- Lies on the front end of a stepper motor's stator and carries the wire where it turns from slot to slot. Datum: end of the iron, on the axis, mm.
- Eight poles, 45 degrees apart, 10 wide; the backs of their shoes lie 29.7 from the axis, and the slots end at 37.4 beside each pole.
- Slot liners of 0.25 film stand 2.5 out of the iron beside each pole.
- Each coil has 28 turns of 0.95 wire, in five layers of up to six, between 30.0 and 35.8 from the axis.
- The housing leaves a ring-shaped room: hub at 26.9 radius, wall at 38.7, floor at 11.
- Wire under winding tension; 140 V; hot iron.
- 5,000 a year.

The wire must turn over the pole without touching iron, and the end turns must keep off hub and wall. One moulding does this for all eight poles. Glass-filled nylon, PA6-GF30 V0, stays stiff under the wire's pull on warm iron.

Each pole gets a saddle 9.7 mm wide, which fits between the liners with 0.2 mm a side. Its top is 4.2 mm up, with edges rounded to 0.8 mm for the wire. Five layers then reach 9.0 mm, so the inner cheeks and the outer rim stand 9.5 mm high. The saddles are hollow underneath to keep their walls at 1.2 to 1.5 mm.

The rim joins the caps, passing over the liners 2.7 mm up. At 38.3 mm radius it leaves 0.4 mm to the wall. Over one pole it runs straight at 37.4 mm: the gate goes there, and its stub has 1.3 mm of room. All walls have draft along the axis, so two plain mould halves suffice.

CAD program (FreeCAD, mm):

```python
"""Insulator. Lies on the front of the stack at z = 0."""

import math

import FreeCAD as App
import Part
from FreeCAD import Vector

LONG_DRAFT = 1
POCKET_DRAFT = 3
ROOT_R = 0.6  # at the foot of walls, ribs and bosses
POLES = 8
POLE_W = 10
SHOE_BACK = 29.7
LINER_T = 0.25
LINER_OUT = 2.5  # creepage for 250 V at each end
LINER_STOP = LINER_OUT + 0.2
CAP_PLAY = 0.15
SADDLE_H, SADDLE_T, SADDLE_R, SADDLE_END = 4.2, 1.2, 0.8, 37.9
CHEEK_T, CHEEK_W, CHEEK_H = 1.5, 19, 9.5
CHEEK_FACE = SHOE_BACK + LINER_T
RIM_R, RIM_T = 38.3, 1.15
GATE_FLAT = 37.4  # the rim runs straight over the pole at +X, which leaves 1.3 to the bell for the gate's vestige
SADDLE_ENDS = [GATE_FLAT - 0.2, *[SADDLE_END] * (POLES - 1)]  # each lies inside the rim
FINE_DRAFT = 0.5


def drafted(inner, outer, width, start, end, angle, radius=0):
    """A prism on a rectangle on the pole at +X that narrows by the draft angle from z = start to z = end, where its edge may be rounded."""
    height = abs(end - start)
    inset = height * math.tan(math.radians(angle))
    prism = Part.makeWedge(
        inner, 0, -width / 2, -width / 2 + inset, inner + inset,
        outer, height, width / 2, width / 2 - inset, outer - inset,
    )
    # the wedge narrows along y
    prism.rotate(Vector(0, 0, 0), Vector(1, 0, 0), 90 if end > start else -90)
    prism.translate(Vector(0, 0, start))
    if radius:
        prism = prism.makeFillet(radius, [e for e in prism.Edges if abs(e.CenterOfMass.z - end) < 1e-4])
    return prism


def pole_cap(cheek_w, cheek_h, end):
    """Stands on a pole's end between two liners: a hollow saddle under the end turns, and a cheek that keeps them off the hub."""
    back, width = CHEEK_FACE - CHEEK_T, POLE_W - 2 * CAP_PLAY
    foot = drafted(back, SHOE_BACK - CAP_PLAY, CHEEK_W, LINER_STOP, 0, LONG_DRAFT)
    foot = foot.fuse(drafted(back, end, width, LINER_STOP, 0, LONG_DRAFT)).removeSplitter()
    saddle = drafted(CHEEK_FACE - SADDLE_T, end, width, LINER_STOP, SADDLE_H, LONG_DRAFT, SADDLE_R)
    cheek = drafted(back, CHEEK_FACE, cheek_w, LINER_STOP, cheek_h, LONG_DRAFT)
    pocket = drafted(back + SADDLE_T, end - SADDLE_T, width - 2 * SADDLE_T, 0, LINER_STOP, POCKET_DRAFT, ROOT_R)
    return foot.fuse(saddle).fuse(cheek).removeSplitter().cut(pocket)


def rim_disc(height, angle, inset=0.0):
    """A drafted disc with a flat for the gate."""
    radius, rise = RIM_R - inset, height - LINER_STOP
    disc = Part.makeCone(radius, radius - rise * math.tan(math.radians(angle)), rise, Vector(0, 0, LINER_STOP))
    return disc.common(drafted(-2 * RIM_R, GATE_FLAT - inset, 4 * RIM_R, LINER_STOP, height, angle))


def insulator_rim(height):
    """Joins the eight caps over the ends of the liners."""
    return rim_disc(height, LONG_DRAFT).cut(rim_disc(height, -FINE_DRAFT, RIM_T))


caps = []
for pole, end in enumerate(SADDLE_ENDS):
    cap = pole_cap(CHEEK_W, CHEEK_H, end)
    caps.append(cap.rotated(Vector(0, 0, 0), Vector(0, 0, 1), pole * 360 / POLES))

result = insulator_rim(CHEEK_H).multiFuse(caps).removeSplitter()
Part.show(result)
```
